- Joins the front and rear rails of a small table-top robot's frame at one end, and carries the foam stops for its arms.
- Datum: the member's middle. The rails, 10 mm square, lie across its top with centres 55 mm either way.
- Two legs, 10 mm square, stand against its inboard side, centres 45 mm either way. Their M3 bolts run level, at the member's mid-height.
- Stop posts stand on top and are held by M3 screws from below. One end of the frame has a post 11 mm to the front; the other has posts 11 mm to the rear and 38.5 mm to the front.
- Worst load: 130 N down on each post.
- Overall frame depth may not pass 150 mm.
- Indoors. Two a year, one for each end.

The posts set the section. With 130 N on both, and the member taken as a beam between its rail bolts, 110 mm apart, the bending moment is 97.5 N × 44 mm = 4.3 N m at the post near the middle. A 10 × 10 × 1 mm tube keeps a modulus of about 72 mm³ there after its 3.2 mm holes, so the stress is 60 MPa, which 6063-T6 bears easily.

I saw it 120 mm long, which leaves 3.4 mm of tube beyond the rail holes. The holes for rails and posts run down through both walls, and those for the legs run across. The closest two, a leg's and the outer post's, are 6.5 mm apart, so their M3 bolts pass with 3.5 mm between them. Both members get the same holes, drilled in one jig. Turned end for end, the same piece serves the other side, and one post hole on the single-post member stays empty.

CAD program (CadQuery, mm):

```python
"""Cross member."""

import cadquery as cq

M3_CLEAR = 3.2
TUBE, WALL = 10, 1
FRAME_DEPTH = 120
RAIL_Y = (FRAME_DEPTH - TUBE) / 2
LEG_Y = RAIL_Y - TUBE
FLANGE = 0.6
SEAT = TUBE + 2 * FLANGE  # sizes of the arms' pivots, which stack up to LEVELLING_Y and so place the outer post hole
END_PLAY = 0.3
SLEEVE_FLANGE = 0.75
SLEEVE = (SEAT + END_PLAY) / 2
PIVOT_WIDTH = 2 * (SLEEVE + SLEEVE_FLANGE)
EYE_THICK = 6
ARM_Y = 11
TIE_Y = -PIVOT_WIDTH - EYE_THICK / 2
LEVELLING_UPPER_Y = TIE_Y - (EYE_THICK + PIVOT_WIDTH) / 2
LEVELLING_Y = LEVELLING_UPPER_Y - PIVOT_WIDTH
CROSS_MEMBER = dict(start=-FRAME_DEPTH / 2, end=FRAME_DEPTH / 2, across=(-LEG_Y, LEG_Y), down=(-RAIL_Y, RAIL_Y, -ARM_Y, -LEVELLING_Y))  # the last two for the stop posts


def drilled_tube(start, end, across, down):
    """Square tube along X, with M3 holes across and down it."""
    return (
        cq.Workplane("YZ", origin=(start, 0, 0))
        .rect(TUBE, TUBE)
        .rect(TUBE - 2 * WALL, TUBE - 2 * WALL)
        .extrude(end - start)
        .copyWorkplane(cq.Workplane("XZ", origin=(0, -TUBE / 2, 0)))
        .pushPoints([(x, 0) for x in across])
        .hole(M3_CLEAR)
        .copyWorkplane(cq.Workplane("XY", origin=(0, 0, TUBE / 2)))
        .pushPoints([(x, 0) for x in down])
        .hole(M3_CLEAR)
    )


result = drilled_tube(**CROSS_MEMBER)
```
